- Joins a toy robot's arm to its shoulder clutch and carries the arm in the torso.
- Datum: the robot's middle plane. x runs outward along the shoulder shaft.
- Shaft: 3 mm, ending at x = 36.5. A clip, 6 across and 0.6 thick, has its inner face at 31.3. It is pushed on from the side once the arm is in place, and must take the clutch's thrust.
- Clutch dog, of nylon: 12 pointed teeth, 1.2 high, between radii 4.7 and 6.1, with flanks at 51° from the axis at the rim. Their roots lie at x = 28.46. A spring pushes it with 15 N, and it clicks at up to 150 mN m.
- Torso plate, of acetal: from x = 34.7 to 39.2, with a bore of 8.2. Its outer face is 25.2 across. Journals get silicone grease as they go in.
- Arm: a flat face at x = 39.5 with a hexagonal socket, 5.6 across flats at its floor, 5.73 at its mouth and 6 deep. A 2.2 mm screw comes from outside, and its tip reaches x = 40.6.
- A child leaning on the fist puts up to 220 N across the hub, about in the arm's middle plane at x = 55.5.
- 200,000 a year.

The hub is a clutch half, a journal and a key in one piece. Acetal suits the first two: it slides on the nylon dog and, greased, turns in the plate without a bush. The plate is acetal too, and the two would wear and squeak if they ran dry, so the journal must not go in without its grease.

Twelve teeth stand on a disc 13 across. Behind the disc a window, 6.4 wide and 1.5 high, goes right across a 12 mm collar, so the clip can be pushed on from the side. The disc's back bears on the clip, which keeps the 15 N within the shaft.

The journal is 8.04 across and runs through the plate. The collar and the arm's face stand 0.3 clear on each side. Under 220 N its mean pressure is 220 / (8 × 4.5) = 6 MPa. That leaves out the tilt: the load acts 18.5 outboard of the plate's middle, which makes 4.1 N m, far too much for so short a journal. Its play lets the arm tip until the arm's face meets the plate's rim, 12.6 from the axis, and the rim takes the tilt.

A hexagon, 5.5 across flats at its tip, 5.63 at its root and 6 long, carries the torque into the arm, so the screw only holds the two together, with about 4.9 mm of thread in the hub. The arm's load acts well outboard, 16 from the joint, and as the arm tips on the plate's rim it pulls the screw with up to about 220 × 16 / 12.6 = 280 N. The screw pulls the hub outward with the same force, and until the collar has moved its 0.3 and meets the plate, the clip must take that on top of the clutch's 15 N. The hold of both screw and clip against that tilt must be tested.

The part in build123d (millimetres):

```python
"""Shoulder hub. Z is the brief's x: it runs outward along the shaft from the robot's middle plane."""

import math
from collections import namedtuple
from build123d import *

DRAFT = 1.2
CORE_DRAFT = 0.6
Screw = namedtuple("Screw", "d length head pilot boss")
SMALL = Screw(2.2, 6.5, 4.2, 1.75, 4.6)
ARM_X = 55.5
SHAFT_D = 3
CLIP_D = 6
RUN = 0.2
BALL_FACE = 16
HUB_D, HUB_KEY = 8, 5.5


def polar(length, angle, origin=(0, 0)):
    return (origin[0] + length * math.cos(math.radians(angle)), origin[1] + length * math.sin(math.radians(angle)))


def lean(angle):
    return math.tan(math.radians(angle))


Clutch = namedtuple("Clutch", "teeth high flank wire coils free")  # greased face teeth, their flanks in degrees from the axis at the rim, and the spring
ARM_CLUTCH = Clutch(12, 1.2, 51, 0.8, 3, 13.5)  # 15 N: it clicks at about 130 mN m, and at 150 at most; its pointed teeth draw the arm into step
DOG_R = 6.5
TEETH_R = (4.7, 6.1)  # the inner and outer ends of the face teeth
HUB_FACE_X = 29.7
HUB_CLIP_X = 31.3
SHOULDER_SHAFT = 73
PLATE_X = 34.7
PLATE_PLAY = 0.3


def box(u0, u1, v0, v1, r=0):
    return [(u0, v0, r), (u1, v0, r), (u1, v1, r), (u0, v1, r)]


def hexagon(across, turn=0):
    return [polar(across / math.sqrt(3), turn + 60 * k) for k in range(6)]


def outline(points, h=0, by=0):
    """A closed wire at height h through corners (u, v) or (u, v, radius), with its sides moved inward by `by`."""
    corners = [Vector(p[0], p[1], h) for p in points]
    turn = math.copysign(1, sum(a.cross(b).Z for a, b in zip(corners, corners[1:] + corners[:1])))
    ends, edges = [], []
    for k, corner in enumerate(corners):
        a, b = (corner - corners[k - 1]).normalized(), (corners[(k + 1) % len(corners)] - corner).normalized()
        corner += Vector(-a.Y - b.Y, a.X + b.X) * (turn * by / (1 + a.dot(b)))
        if len(points[k]) < 3 or not points[k][2]:
            ends.append([corner])
            continue
        r, half = max(points[k][2] - by * math.copysign(1, turn * a.cross(b).Z), 0.15), math.acos(a.dot(b)) / 2
        reach = r * math.tan(half)
        ends.append([corner - a * reach, corner + (b - a).normalized() * (r / math.cos(half) - r), corner + b * reach])
    for this, following in zip(ends, ends[1:] + ends[:1]):
        if len(this) == 3:
            edges.append(Edge.make_three_point_arc(*this))
        edges.append(Edge.make_line(this[-1], following[0]))
    return Wire(edges)


def pad(points, low, high, draft=DRAFT, at=0, by=0, bevel=0, edge=0):
    """A drafted block with that outline at height `at`; its top edge may be bevelled or rounded."""
    levels = [(low, 0), (high - bevel, 0), (high, bevel)] if bevel else [(low, 0), (high, 0)]
    block = Solid.make_loft([outline(points, h, by + extra + (h - at) * lean(draft)) for h, extra in levels], ruled=True)
    return block.fillet(edge, block.edges().group_by(Axis.Z)[-1]) if edge else block


def peg(at, d, start, end, draft=CORE_DRAFT):
    """A round pin or boss, d across at height `start`, that narrows toward `end`; a negative draft widens it."""
    other = d - 2 * abs(end - start) * lean(draft)
    base = Plane((*at, start), x_dir=(0.6, 0.8, 0), z_dir=(0, 0, end - start))
    return Solid.make_cone(d / 2, other / 2, abs(end - start), base) if draft else Solid.make_cylinder(d / 2, abs(end - start), base)


def clutch_teeth(clutch, h, way=1):
    """A ring of face teeth with radial flanks that stands on the height h; one that points down lies half a pitch on, so that the two mesh."""
    inner, outer = TEETH_R
    half, flank = lean(90 / clutch.teeth), clutch.high / 2 * lean(clutch.flank) / outer
    section = lambda z, more: outline([(r, s * (r * (half + more) - 0.015)) for r, s in ((inner, -1), (outer, -1), (outer, 1), (inner, 1))], z)
    tooth = Solid.make_loft([section(h, flank), section(h + way * clutch.high, -flank)], ruled=True)
    return [tooth.rotate(Axis.Z, 360 * (k + (way < 0) / 2) / clutch.teeth) for k in range(clutch.teeth)]


def hub_bore():
    return peg((0, 0), SHAFT_D + RUN, SHOULDER_SHAFT / 2 + 0.5, HUB_FACE_X - 1, -0.5)


def clip_window(way):
    """One half of the window across the hub, through which its E-clip goes onto the shaft."""
    section = lambda v, more: Wire.make_polygon([(u, way * v, h) for u, h, _ in box(-CLIP_D / 2 - RUN - more, CLIP_D / 2 + RUN + more, HUB_CLIP_X, HUB_CLIP_X + 1.5 + more)])
    return Solid.make_loft([section(0, 0), section(25, 25 * lean(DRAFT))], ruled=True)


arm, back = ARM_X - BALL_FACE, PLATE_X - PLATE_PLAY
with BuildPart() as hub:
    add([peg((0, 0), 2 * DOG_R, HUB_FACE_X, HUB_CLIP_X, 0), peg((0, 0), 12, HUB_CLIP_X, back), peg((0, 0), HUB_D + 0.04, back, arm, 0.5)])
    add(pad(hexagon(HUB_KEY), arm, arm + 6, CORE_DRAFT, arm + 6))
    add(clutch_teeth(ARM_CLUTCH, HUB_FACE_X, -1))
    add([hub_bore(), clip_window(1), clip_window(-1), peg((0, 0), SMALL.pilot, SHOULDER_SHAFT / 2, arm + 7, -0.3)], mode=Mode.SUBTRACT)

result = hub.part
```
